Design the frame round a single spectacle lens that swings 180 degrees over the nose, moved by one fingertip. Its pivot is a 2 mm screw shoulder in a slot 2.4 mm wide, whose cheeks reach 5.5 mm from the axis. A curved washer, 5 mm across and 0.45 mm high when pressed, must push it against the slot's rear face, the datum. The lens's front has a radius of 123 mm, with its foremost point 18 mm out from the axis and 2.8 mm ahead of the datum. Its edge ridge, flat toward the eye and with a front flank at 55 degrees to that flat, is an oval 52 x 38.6 mm before blunting, centred 34 mm out and 1.7 mm behind the datum, tilted 7.6 degrees with the outer end toward the wearer. A gate pad 8 mm wide sits on its upper edge. The frame rests in like cradles on both sides. The moulder strips only 0.25 mm undercuts; 200,000 are needed yearly.

The ridge lets the lens snap in, so the rim is a closed oval, 2.6 mm wide and 3.8 mm deep, in polycarbonate, which can stretch and spring back. It is symmetric about its long axis and so fits both cradles.

The groove is 0.5 mm deep, with a flat ledge toward the eye and a flank at 55 degrees to it. That is twice what the moulder can strip, so the rim is injection moulded with a plain opening and the groove is milled in one pass, in one plane. It is 0.2 mm smaller than the lens, which keeps the rim tight. A notch 8.4 mm wide in the rear lip clears the gate pad.

The lug is 2.2 mm thick. A pocket 0.25 mm deep holds the washer and leaves it its 0.45 mm. The oval starts 6 mm from the axis, clear of the cheeks. At the far end a tab gives a lever of about 66 mm.

The part in FreeCAD (millimetres):

```python
"""Lens rim, about the pivot axis: x toward the finger tab, y toward the wearer, z up. The datum, the slot's rear face, lies at y = 4.7."""

import FreeCAD as App
import Part
from FreeCAD import Vector
from math import copysign, cos, pi, radians, sin, tan

DRAFT = 1
EDGE_R = 0.7
BRIDGE_Y = -1.1
FRONT_CHEEK = 3.4
SLOT = 2.4
SLOT_BACK = BRIDGE_Y + FRONT_CHEEK + SLOT  # the face that the lug turns on
PIVOT_SCREW_SHANK_D = 2  # its plain shoulder carries the lug, seats on the front cheek and sets the width of the slot
SCREW_PLAY = 0.1
LUG_HOLE = PIVOT_SCREW_SHANK_D + SCREW_PLAY
WASHER_D = 5
WASHER_HIGH = 0.45
RIM_X, RIM_A, RIM_B, RIM_FULLNESS = 34, 28, 21.3, 2.3  # an oval a little fuller than an ellipse
RIM_W, RIM_DEPTH, OPENING_R = 2.6, 3.8, 0.5
RIM_PROUD = 1  # ahead of the lens
TAB_X, TAB_R, TAB_BLEND = 68.5, 4, 1.5
LUG_R, LUG_T, LUG_BLEND = 3, 2.2, 1.5
LUG_Y = SLOT_BACK - LUG_T / 2
POCKET_Y = SLOT_BACK - SLOT + WASHER_HIGH  # floor of the washer's pocket
LIP, FLANK_ANGLE = 0.5, 55  # depth all round, and angle between flank and ledge
GROOVE = RIM_W - LIP  # its root, from the outside of the rim
LEDGE_Y, LEDGE_TILT = 6.4, 7.6  # the plane of the ledge, in the middle of the oval
LENS_FRONT_R = 123
APEX_X, APEX_Y = 18, 1.9  # the foremost point of its face
LENS_CENTRE = Vector(APEX_X, APEX_Y + LENS_FRONT_R, 0)  # of its face and of the rim's dish
PAD_W, PAD_Y, PAD_PLAY = 8, 0.6, 0.2  # a flat pad on its upper edge takes the gate, and lies free in a notch of the rear lip
ROOT_Z = RIM_B - GROOVE  # the top of the groove


def drafted(depth):
    return depth * tan(radians(DRAFT))


def closed_spline(points):
    """A closed spline, and its parameters at the points and back at the first."""
    along = [0.0]
    for a, b in zip(points, points[1:] + points[:1]):
        along.append(along[-1] + (b - a).Length)
    curve = Part.BSplineCurve()
    curve.interpolate(Points=points, PeriodicFlag=True, Parameters=along)
    return curve, along


def beside(points, by):
    """The points of a closed spline, moved to its right."""
    curve, along = closed_spline(points)
    return [p + curve.getD1(u)[1].normalize().cross(Vector(0, 0, by)) for p, u in zip(points, along)]


def sphere_faces(shape):
    return [f for f in shape.Faces if isinstance(f.Surface, Part.Sphere)]


def oval(inset, start=0, steps=48):
    """Points round the rim, inset from its outside; they begin start degrees from the tab."""
    def full(v):
        return copysign(abs(v) ** (2 / RIM_FULLNESS), v)
    turns = [radians(start) + 2 * pi * (k + 0.5) / steps for k in range(steps)]
    return beside([Vector(RIM_X + RIM_A * full(cos(t)), RIM_B * full(sin(t)), 0) for t in turns], -inset)


def on_ledge(inset):
    """Points round the rim in the plane of the ledge, inset from its outside."""
    return [Vector(p.x, LEDGE_Y + (p.x - RIM_X) * tan(radians(LEDGE_TILT)), p.y) for p in oval(inset, start=90)]


def oval_plug(root, rings):
    """A loft through ovals, each given by its inset from the root, how far it has risen along the flank, and a step toward the wearer."""
    tilt = radians(LEDGE_TILT)
    flank = Vector(sin(tilt), -cos(tilt), 0) * tan(radians(FLANK_ANGLE))
    wires = []
    for inset, rise, step in rings:
        points = [p + flank * rise + Vector(0, step, 0) for p in on_ledge(root + inset)]
        curve = Part.BSplineCurve()
        curve.interpolate(Points=points, PeriodicFlag=True, Parameters=[float(k) for k in range(len(points) + 1)])
        wires.append(Part.Wire([curve.toShape()]))
    return Part.makeLoft(wires, True, True)


def rim_outline(y):
    """The outline of oval and finger tab at y, with draft and with blends between the two."""
    grow = drafted(LUG_Y - y)
    tab_r, blend = TAB_R + grow, TAB_BLEND - grow
    curve, along = closed_spline([Vector(p.x, y, p.y) for p in oval(-grow)])

    def blend_centre(u):
        point, t = curve.getD1(u)
        t.normalize()
        return point + Vector(t.z, 0, -t.x) * blend

    # where the upper blend touches the oval
    low, high = along[0], along[4]
    for _ in range(60):
        middle = (low + high) / 2
        if blend_centre(middle).z < tab_r + blend:
            low = middle
        else:
            high = middle
    upper = (low + high) / 2
    lower = along[-2] - upper  # the oval is symmetrical

    centre = blend_centre(upper)
    top = curve.value(upper)
    bottom = curve.value(lower)
    toward_corner = (top - centre + Vector(0, 0, -blend)).normalize()
    mid = centre + toward_corner * blend
    tab_end = TAB_X - TAB_R

    return Part.Wire([
        curve.toShape(upper, lower),
        Part.Arc(bottom, Vector(mid.x, y, -mid.z), Vector(centre.x, y, -tab_r)).toShape(),
        Part.makeLine(Vector(centre.x, y, -tab_r), Vector(tab_end, y, -tab_r)),
        Part.Arc(
            Vector(tab_end, y, -tab_r), Vector(tab_end + tab_r, y, 0), Vector(tab_end, y, tab_r)
        ).toShape(),
        Part.makeLine(Vector(tab_end, y, tab_r), Vector(centre.x, y, tab_r)),
        Part.Arc(Vector(centre.x, y, tab_r), mid, top).toShape(),
    ])


# oval and finger tab, with draft
rim = Part.makeLoft([rim_outline(y) for y in (-1, 17)], True, True)

# dished like the lens
rim = rim.common(Part.makeSphere(LENS_FRONT_R + RIM_PROUD, LENS_CENTRE))
rim = rim.cut(Part.makeSphere(LENS_FRONT_R + RIM_PROUD - RIM_DEPTH, LENS_CENTRE))
rim = rim.makeFillet(EDGE_R, [e for f in sphere_faces(rim) for e in f.Edges])

# pivot lug, with the pocket of the washer
root = RIM_X - RIM_A + EDGE_R
root_half = LUG_R + LUG_BLEND + 0.5
blend_mid = LUG_BLEND * (1 - cos(pi / 4))


def on_lug(x, z):
    """A point on the front face of the lug."""
    return Vector(x, LUG_Y - LUG_T / 2, z)


lug_outline = Part.Wire([
    Part.makeLine(on_lug(0, LUG_R), on_lug(root - LUG_BLEND, LUG_R)),
    Part.Arc(
        on_lug(root - LUG_BLEND, LUG_R),
        on_lug(root - blend_mid, LUG_R + blend_mid),
        on_lug(root, LUG_R + LUG_BLEND),
    ).toShape(),
    *Part.makePolygon([
        on_lug(root, LUG_R + LUG_BLEND),
        on_lug(root, root_half),
        on_lug(root + RIM_W, root_half),
        on_lug(root + RIM_W, -root_half),
        on_lug(root, -root_half),
        on_lug(root, -LUG_R - LUG_BLEND),
    ]).Edges,
    Part.Arc(
        on_lug(root, -LUG_R - LUG_BLEND),
        on_lug(root - blend_mid, -LUG_R - blend_mid),
        on_lug(root - LUG_BLEND, -LUG_R),
    ).toShape(),
    Part.makeLine(on_lug(root - LUG_BLEND, -LUG_R), on_lug(0, -LUG_R)),
    Part.Arc(on_lug(0, -LUG_R), on_lug(-LUG_R, 0), on_lug(0, LUG_R)).toShape(),
])
lug = Part.Face(lug_outline).extrude(Vector(0, LUG_T, 0))
lug = lug.cut(Part.makeCylinder(LUG_HOLE / 2, 2 * LUG_T, Vector(0, LUG_Y - LUG_T, 0), Vector(0, 1, 0)))
pocket = Part.makeCylinder((WASHER_D + SCREW_PLAY) / 2, LUG_T, Vector(0, POCKET_Y, 0), Vector(0, -1, 0))
rim = rim.fuse(lug).cut(pocket)

# opening, with draft; the rounded rear edge leads the lens in
rim = rim.cut(oval_plug(RIM_W, [(-drafted(y), 0, y) for y in (-5, 5)]))
opening_edges = [
    e for f in sphere_faces(rim) for w in f.Wires if not w.isSame(f.OuterWire) for e in w.Edges
]
rim = rim.makeFillet(OPENING_R, opening_edges)

# notch for the gate pad of the lens, run out to the rear
notch_w = PAD_W + 2 * PAD_PLAY
notch = Part.makeBox(notch_w, 20, RIM_W, Vector(RIM_X - notch_w / 2, 0, ROOT_Z + PAD_PLAY - RIM_W))
notch = notch.makeFillet(OPENING_R, [e for e in notch.Edges if abs(e.tangentAt(e.FirstParameter).y) > 0.9])
notch = notch.common(Part.makeSphere(LENS_FRONT_R - PAD_Y + PAD_PLAY, LENS_CENTRE))
rim = rim.cut(notch)

# groove
result = rim.cut(oval_plug(GROOVE, [(0, 0, 0), (2 * LIP, 2 * LIP, 0)]))
Part.show(result)
```
